- Hides the pivot drive on the outside of a detector's forearm, and must stop the machine when touched.
- Datum: the pivot's axis and the inner face of the 12 mm forearm plate. Seen from outside, the arm runs to the left.
- Covered: a reducer 138 mm across at the pivot; pulleys reaching 119 mm from the datum face; a gearmotor with its output 192 mm along and 55 mm up, reaching 200 mm further along; the plate's tail, where a 120 × 80 mm tube joins its inner face, 892 mm along and 183 mm up.
- Held by 24 mm bonding pads: on switching mounts at 100 mm along, 87 up and 525 along, 115 up, and on a ball catch at 795 along, 155 up. The mounts trip at 1.5 mm and give 8 mm.
- Nothing may stand inward of the datum face, or more than 160 mm outward.
- Wiped with disinfectant; 120 a year.

The cover is a sensor as much as a shell: light, in one piece and free to float. At 120 a year, vacuum-forming needs only a simple tool, where an injection mould for a part 1,048 mm long would be hard to pay back. The sheet is flame-retardant ABS, 5 mm thick before forming: clamped 50 mm outside the part, its 0.53 m² stretch to about 0.81 m², which leaves the wall of 3 mm on average.

It is formed over its tool, so the inside, which has to clear the drive, comes out true. Walls lean 3° for release, and the outer edge is rounded to 26 mm for wiping and to spare the patient.

The depth is 139 mm. That leaves 17 mm between the pulleys and the inside, more than the 8 mm of float. Round the pivot the outline has an 88 mm radius: the reducer's 69 mm, 8 mm of float, the 3 mm wall and 8 mm for the plate's rim.

The rim ends level with the plate's inner face. There are no holes, as the pads are bonded inside.

All three pads need a switching mount. A push straight in over a ball catch moves neither of the other two mounts, where 1.5 mm is needed, so the machine would not stop. The arm's designer is therefore asked for a third switching mount in the catch's place and in its M5 hole, with the same 24 mm pad and with its contacts in the stop circuit like the others'. It is as high as they are: 139 − 12 − 3 = 124 mm from the plate's outer face. The cover's shape suits it as it is. Until that mount is in, the cover does not sense at this spot, and must not go into use.

At the tail the plate's rim stands only 1.9 mm inside the wall. The pads are bonded with that gap kept all round the tail, so that a push from the side trips the third mount, at 1.5 mm, before wall and plate meet. The model shows only the cover.

CAD program (CadQuery, mm):

```python
"""Forearm cover B, seen from outside: y is up and z points outward from the plate's inner face. The pivot's axis is at x = -805, y = 1475."""

import math
import cadquery as cq

WALL = 3
DRAFT = 3
FOREARM_DEPTH = 139
FOREARM_EDGE = 26
FOREARM = [(1766, 1731, 34), (1370, 1752, 1300), (1010, 1650, 1500), (688, 1530, 88), (748, 1364, 88), (1240, 1508, 1500), (1725, 1478, 172)]


def outline(rows, inset, z):
    """Straights and tangent arcs inside rows that run anticlockwise, each radius moved with them."""
    points, corners = [cq.Vector(u, v, 0) for u, v, _ in rows], []
    for k, here in enumerate(points):
        before = (here - points[k - 1]).normalized()
        after = (points[(k + 1) % len(rows)] - here).normalized()
        left = cq.Vector(-before.y - after.y, before.x + after.x, 0) * (1 / (1 + before.dot(after)))
        r = rows[k][2] - math.copysign(inset, before.cross(after).z)
        half = before.getAngle(after) / 2
        here = here + left * inset
        a = here - before * (r * math.tan(half))
        middle = here + (after - before).normalized() * (r * (1 / math.cos(half) - 1))
        b = here + after * (r * math.tan(half))
        corners.append([(p.x, p.y) for p in (a, middle, b)])
    wp = cq.Workplane("XY", origin=(0, 0, z)).moveTo(*corners[-1][2])
    for a, middle, b in corners:
        wp = wp.lineTo(*a).threePointArc(middle, b)
    return wp.close()


def tub(rows, depth, edge, past=25):
    """The room inside a formed cover: rows are its outside at the rim, z = 0; the room runs on past the rim."""
    slope = math.tan(math.radians(DRAFT))
    return (
        outline(rows, WALL - past * slope, -past)
        .extrude(depth - WALL + past, taper=DRAFT)
        .faces(">Z")
        .edges()
        .fillet(edge - WALL)
    )


def formed(room):
    """A sheet drawn over that room, trimmed to a box."""
    trim = cq.Workplane("XY").box(4000, 6000, 1000, centered=(True, True, False))
    return room.solids().shell(WALL).intersect(trim)


def mirror_rows(rows):
    return [(-u, v, r) for u, v, r in rows[::-1]]


result = formed(tub(mirror_rows(FOREARM), FOREARM_DEPTH, FOREARM_EDGE))
```
